Both fingers of an air gripper slide on this rail, opposed, 5.2 mm each. Heights are from its face on the body, offsets from its centre. The body has a slot 50 mm long, 20 mm wide and 2 mm deep, a 3 mm dowel 7.2 mm off the centreline, and four screw holes at 20.5 x 7.6 mm. The finger bases are 8.98 mm wide, with their backs at 4.2 mm. They roll on crossed rollers of 2 x 1.95 mm, in rows 5 mm either side of the centreline at 6 mm height. From each base a knuckle, 7 x 6 mm, reaches back through the rail and travels between 5.4 and 10.6 mm from the centre. A fingertip may take 120 N toward the body or a 2 N m moment. No seals; 1,500 a year.

Rollers press along short lines, so the raceways must be hard and true. The rail is milled from 420 stainless, hardened to 54 HRC, and only then ground on its faces, dowel hole and raceways. The steel also stands open use without seals.

Each raceway is a 90 degree vee with flat flanks, which a straight-dressed wheel can grind from end to end. A 0.5 mm relief in the root clears the wheel's edge.

The channel is 10.3 mm wide, 0.66 mm clear of a finger on each side. Its 3.7 mm floor stays 0.5 mm below the finger backs. Two round-ended windows, 13 x 6.8 mm, leave the knuckles 0.4 mm at the sides and about 0.13 mm at the tightest corners at both ends of travel, with 3 mm of floor between them.

The rail is 19.94 mm wide for the 20 mm slot. Four M2.5 threads hold it from behind, and one dowel hole sets it lengthwise. A fine groove marks the reference side.

The model, in CadQuery:

```python
"""Rail. z = 0 is the face that lies on the body."""

from math import radians, sqrt, tan
import cadquery as cq

TAP_DRILL = {1.6: 1.25, 2.5: 2.05, 3: 2.5, 4: 3.3, 5: 4.2}  # ISO metric coarse
EDGE, FINE_EDGE = 0.3, 0.2  # broken edges and lead-ins
REAM_STOCK, REAM_RUN_OUT = 0.2, 0.5  # a blind reamed hole is drilled so much smaller and deeper
PIVOT_X = 8
PIN_D = 3
RAIL_L, RAIL_SEAT_W, RAIL_PLAY, RAIL_AT, RAIL_T = 50, 20, 0.06, 46, 8
RAIL_W = RAIL_SEAT_W - RAIL_PLAY
FLOOR_T, CHANNEL_W = 3.7, 10.3
DATUM_Z, DATUM_W, DATUM_DEPTH = 4, 0.7, 0.3  # marks the reference side
WINDOW_L, WINDOW_W = 13, 6.8
BOLT_M = 2.5
BOLT_X = 20.5
BOLT_Y = 7.6
BOLT_THREAD = 4.6
BOLT_DEPTH = 5.3
DOWEL_Y = -7.2
DOWEL_HOLE_D, DOWEL_HOLE_DEPTH = 3.04, 2.8  # in the rail
ROLLER_D = 2
ROLLER_PRELOAD = 0.001  # on the diameter; the rollers of each finger are picked in steps of 0.001
RACE_Y, RACE_AT = 5, 52
RACE_ROOT = 1.4
RACE_RELIEF_W = 0.5
RACE_CONTACT = (ROLLER_D - ROLLER_PRELOAD) / 2
BOLTS = [(i * BOLT_X, j * BOLT_Y) for i, j in ((1, 1), (-1, 1), (-1, -1), (1, -1))]
SIDES = (1, -1)


def hole(d, depth, mouth, thread, point=118):
    """A drilled hole up from z = 0, with a 90 degree mouth and a thread (size, length)."""
    top, length = thread
    profile = [
        (0, 0),
        (mouth / 2, 0),
        (top / 2, (mouth - top) / 2),
        (top / 2, length),
        (d / 2, length),
        (d / 2, depth),
        (0, depth + d / 2 / tan(radians(point / 2))),
    ]
    return cq.Workplane("XZ").polyline(profile).close().revolve(360, (0, 0), (0, 1))


def tapped(size, length, depth, mouth):
    return hole(TAP_DRILL[size], depth, mouth, (size, length))


def reamed(d, length, mouth):
    """A blind hole that is finished to d over its length."""
    return hole(round(d - REAM_STOCK, 1), length + REAM_RUN_OUT, mouth, (d, length))


race_z = RACE_AT - RAIL_AT
races = [(j * RACE_Y, race_z) for j in SIDES]

rail = (
    cq.Workplane("YZ", origin=(-RAIL_L / 2, 0, 0))
    .moveTo(0, RAIL_T / 2)
    .rect(RAIL_W, RAIL_T)
    .extrude(RAIL_L)
    .moveTo(0, FLOOR_T + RAIL_T / 2)
    .rect(CHANNEL_W, RAIL_T)
    .cutBlind(RAIL_L)
    # The room of a row: two vees, mouth to mouth; their roots are relieved for the wheel and the rollers' edges.
    .pushPoints(races)
    .polygon(4, 2 * sqrt(2) * RACE_CONTACT)
    .cutBlind(RAIL_L)
    .pushPoints(races)
    .rect(2 * RACE_ROOT, RACE_RELIEF_W)
    .cutBlind(RAIL_L)
    .moveTo(RAIL_W / 2, DATUM_Z)
    .rect(2 * DATUM_DEPTH, DATUM_W)
    .cutBlind(RAIL_L)
)
rail = rail.faces("<Z").edges().chamfer(EDGE)
rail = rail.faces(">Z").edges().chamfer(FINE_EDGE)

windows = (
    cq.Workplane("XY")
    .pushPoints([(i * PIVOT_X, 0) for i in SIDES])
    .slot2D(WINDOW_L, WINDOW_W)
    .extrude(FLOOR_T)
)
rail = rail.cut(windows)

bolt_hole = tapped(BOLT_M, BOLT_THREAD, BOLT_DEPTH, BOLT_M + EDGE)
for x, y in BOLTS:
    rail = rail.cut(bolt_hole.translate((x, y, 0)))

dowel_hole = reamed(DOWEL_HOLE_D, DOWEL_HOLE_DEPTH, PIN_D + 2 * EDGE)
rail = rail.cut(dowel_hole.translate((0, DOWEL_Y, 0)))

result = rail
```
